Each of the four posts under a mower's floating body needs an elastic link that carries 8 N of weight, lets the ball at the post's top move 8 mm any way when the mower bumps into something, and centres it again with about 1.8 N per mm. The link joins two moulded plastic spigots, 11.7 mm across and 7.6 mm long, that face each other from shoulders about 30 mm apart and whose flanks can still be shaped to hold it; the ball's centre lies 45 mm above the lower shoulder, and a rubber gaiter leaves 17 mm round the link. It is damp in there, and we need 240,000 a year.

A coil spring bends equally in every direction, which a leaf or a moulded hinge doesn't. I wind it from 2.4 mm wire on a 12.4 mm mean diameter, 14.8 mm outside, so it fits the gaiter.

Of its 8.5 turns, two at each end screw onto round threads in the spigots. The threads' root is 0.08 mm larger than the spring's bore, so it grips without pins or glue. The 3.2 mm pitch leaves gaps, so the coils don't lock when it bends.

The 4.5 free turns are 14.4 mm long and have a bending stiffness of about 24,000 N mm². A push at the ball gives (37.4³ - 23³) / (3 x 24,000) = 0.56 mm per N, or 1.8 N/mm. But the 8 N of weight leans over with the ball, on a lever of about 33 mm, and takes off 8 / 33 = 0.24, which leaves about 1.55 N/mm. As drawn, the spring is thus 14% too soft. Before it's made, the wire must grow to 2.5 mm on a 12.5 mm mean diameter: that keeps the bore, still fits the gaiter at 15 mm outside, and gives 2.1 - 0.24, or about 1.85 N/mm.

At 8 mm the moment in the spring as drawn is 12.4 x 37.4 + 8 x 8 = 530 Nmm. On 1.36 mm³, with 1.17 for the curved wire, that makes about 455 MPa, well within spring steel. Zinc flake protects it from the damp.

The part in build123d (millimetres):

```python
"""Bending spring, upright, with the lower shoulder at z = 169."""

from build123d import *

STEM_TOP = 169
BEND_WIRE = 2.4
BEND_COIL_D = 12.4
BEND_PITCH = 3.2
BEND_TURNS = 8.5
coil_d = BEND_COIL_D
wire = BEND_WIRE
turns = BEND_TURNS

with BuildPart() as coils:
    with BuildLine() as path:
        Helix(BEND_PITCH, turns * BEND_PITCH, coil_d / 2, (0, 0, STEM_TOP + BEND_WIRE / 2))
    with BuildSketch(Plane(path.line @ 0, z_dir=path.line % 0)):
        Circle(wire / 2)
    sweep(is_frenet=True)

result = coils.part
```
